Beside a welding robot stands a covered spool of wire. An upright links its floor plate to the plate that carries the spool.

Heights are from the top of the floor plate; sideways distances are from the upright's centre.

- Floor plate: steel, 220 mm square, 10 mm thick, held to the floor by four M12 anchors.
- Carrier plate: 10 mm thick, flat against one side of the upright, with four M6 × 16 screws at ±9 mm, at heights 292 and 342 mm.
- Spool and cover: 17 kg, centred 104 mm out toward that side, 114 mm along it, 520 mm up.
- Someone may lean on the spool: 500 N sideways.
- The screws can be reached from the carrier's side only.
- 400 a year.

Since no nut can be held behind the carrier, the upright must hold the threads itself. That sets its wall: an M6 × 16 screw reaches 6 mm past the carrier, and a 6 mm wall gives one full diameter of thread.

Square tube of 50 mm offers a flat face for the plate, and the screws at ±9 mm stay clear of its rounded corners. The resulting strength is ample. Leaning on the spool gives 500 N × 520 mm = 260 N m at the foot, about 22 MPa on this section. The off-centre spool adds only 26 N m.

At 367 mm the tube ends 25 mm above the upper screws. Mild steel welds straight to the floor plate. The work is one saw cut and four tapped holes in a jig, then powder coating together with the plate, with the threads plugged.

The model, in CadQuery:

```python
"""Stand post. z = 0 is the underside of the floor plate, 10 mm below the brief's datum; the upright's centre is at x = -35, y = -114, and the carrier lies on its +X side."""

import cadquery as cq

POST_W = 50
POST_WALL = 6
POST_TOP = 377
POST_Y = -114
CARRIER_T = 10
SOLE_T = 10
POST_X = -CARRIER_T - POST_W / 2
POST_TAPS = [(y, z) for y in (POST_Y - 9, POST_Y + 9) for z in (POST_TOP - 75, POST_TOP - 25)]
TAP_D = 6

foot = cq.Workplane("XY", origin=(POST_X, POST_Y, SOLE_T))
bore = (
    foot.rect(POST_W - 2 * POST_WALL, POST_W - 2 * POST_WALL)
    .extrude(POST_TOP)
    .edges("|Z")
    .fillet(POST_WALL)
)
taps = (
    cq.Workplane("YZ", origin=(-CARRIER_T, 0, 0))
    .pushPoints(POST_TAPS)
    .circle(TAP_D / 2)
    .extrude(-(POST_WALL + 2))
)
post = (
    foot.rect(POST_W, POST_W)
    .extrude(POST_TOP - SOLE_T)
    .edges("|Z")
    .fillet(2 * POST_WALL)
    .cut(bore)
    .cut(taps)
)

result = post
```
